Design the rear wall of an open emulsion tank. The tank's shell is a 6 mm steel trough, 738 mm wide inside, with 8 mm inside bend radii at the floor; a rail lies across the top, 318 mm above the floor. A 12 mm machine wall stands directly behind.

Measured from the inside left wall and the floor, these pass through:
- two 72 mm spigots at (166, 105) and (559.7, 105), each with four M8 screws on a 90 mm circle at 45°; their flanges seal on your face between 104 and 114 mm diameter
- a 20 mm pipe at (362.9, 171)
- four M8 screws, 144 × 66 mm apart, centred on (362.9, 95)
- an M16 fitting at (709, 112), sealed by a 22 mm ring

A gasketed plate covers the pipe and its four screws. Warm soap emulsion stands about 100 mm deep. Forty a year.

This wall has to be flat, weldable and full of accurately placed holes; it carries little itself, because the 12 mm wall behind backs it. Laser-cut S235 suits all three. At 6 mm it matches the trough, so the corner welds join equal thicknesses.

The plate is 738 × 318 mm, and its lower corners are rounded to 8 mm to lie in the trough's bends.

Nothing is located by this sheet, so every hole has clearance: 73 mm for the spigots, 9 mm for the M8 screws, 24 mm for the pipe and 17 mm for the M16 fitting. That lets the parts line up on what lies behind after the welds have pulled. The seals cover the gaps. The spigot screws' holes reach out to 99 mm diameter, inside the 104 mm where the flange starts to seal. Red oxide paint protects the wet face.

CAD program (CadQuery, mm):

```python
"""Tank back.

x runs from the left edge of the machine's body and z up from the shop floor: the brief's datum, the tank's inside left wall and floor, is at x = 171, z = 856.
The rear face, against the machine wall, is y = 0; the wet face is y = -6.
"""

import math
import cadquery as cq

CLEAR = {4: 4.5, 5: 5.5, 6: 6.6, 8: 9, 10: 11, 12: 13.5, 16: 17.5}  # clearance holes, ISO 273
TANK_X0, TANK_X1, TANK_Z0, TANK_Z1, TANK_T, TANK_R = 165, 915, 850, 1180, 6, 8
FLOOR_Z = TANK_Z0 + TANK_T
CONE_X0, CONE_Z = 337, 961
B6207 = (35, 72, 17)
CAP_PCD = 90
CHAIN_PITCH = 12.7
CONE_CHAIN = (20, 20, 82)
SPRAY_Z = 1027
FEED_CLEAR = 24
JET_X = 880
JET_Z = 968
JET_THREAD = (16, 1.5)


def sin(degrees):
    return math.sin(math.radians(degrees))


def cos(degrees):
    return math.cos(math.radians(degrees))


def circle_of(pcd, count, start=0, centre=(0, 0)):
    return [(centre[0] + pcd / 2 * cos(start + 360 * k / count), centre[1] + pcd / 2 * sin(start + 360 * k / count)) for k in range(count)]


def corners(width, height, centre=(0, 0)):
    return [(centre[0] + i * width / 2, centre[1] + j * height / 2) for i in (-1, 1) for j in (-1, 1)]


def pitch_radius(teeth):
    return CHAIN_PITCH / 2 / sin(180 / teeth)


def chain_span(n1, n2, links):
    """Distance between the axes, slant of the runs, and length of a run in pitches."""
    slant = 0
    for _ in range(8):
        run = (links - n1 * (0.5 + slant / 180) - n2 * (0.5 - slant / 180)) / 2
        slant = math.degrees(math.atan2(pitch_radius(n1) - pitch_radius(n2), run * CHAIN_PITCH))
    return run * CHAIN_PITCH / cos(slant), slant, run


LEFT_CONE = (CONE_X0, CONE_Z)
RIGHT_CONE = (CONE_X0 + chain_span(*CONE_CHAIN)[0], CONE_Z)
CONES = (LEFT_CONE, RIGHT_CONE)
DIE_X = (CONE_X0 + RIGHT_CONE[0]) / 2
FEED_AT = (DIE_X, SPRAY_Z)
DIE_PLATE_SCREWS = corners(144, 66, (DIE_X, 951))


def tank_wall_holes(wall):
    """What passes through both the tank's back and the 12 mm machine wall behind it."""
    return (
        wall
        .pushPoints(CONES).circle((B6207[1] + 1) / 2).cutThruAll()
        .pushPoints([p for cone in CONES for p in circle_of(CAP_PCD, 4, 45, cone)]).circle(CLEAR[8] / 2).cutThruAll()
        .pushPoints([FEED_AT]).circle(FEED_CLEAR / 2).cutThruAll()
        .pushPoints([(JET_X, JET_Z)]).circle((JET_THREAD[0] + 1) / 2).cutThruAll()
    )


x0, x1, top = TANK_X0 + TANK_T, TANK_X1 - TANK_T, TANK_Z1 - TANK_T
back = (
    cq.Workplane("XZ")
    .polyline([(x0, FLOOR_Z), (x1, FLOOR_Z), (x1, top), (x0, top)]).close()
    .extrude(TANK_T)
    .edges("|Y").edges("<Z").fillet(TANK_R)
)
back = tank_wall_holes(back)
back = back.pushPoints(DIE_PLATE_SCREWS).circle(CLEAR[8] / 2).cutThruAll()

result = back
```
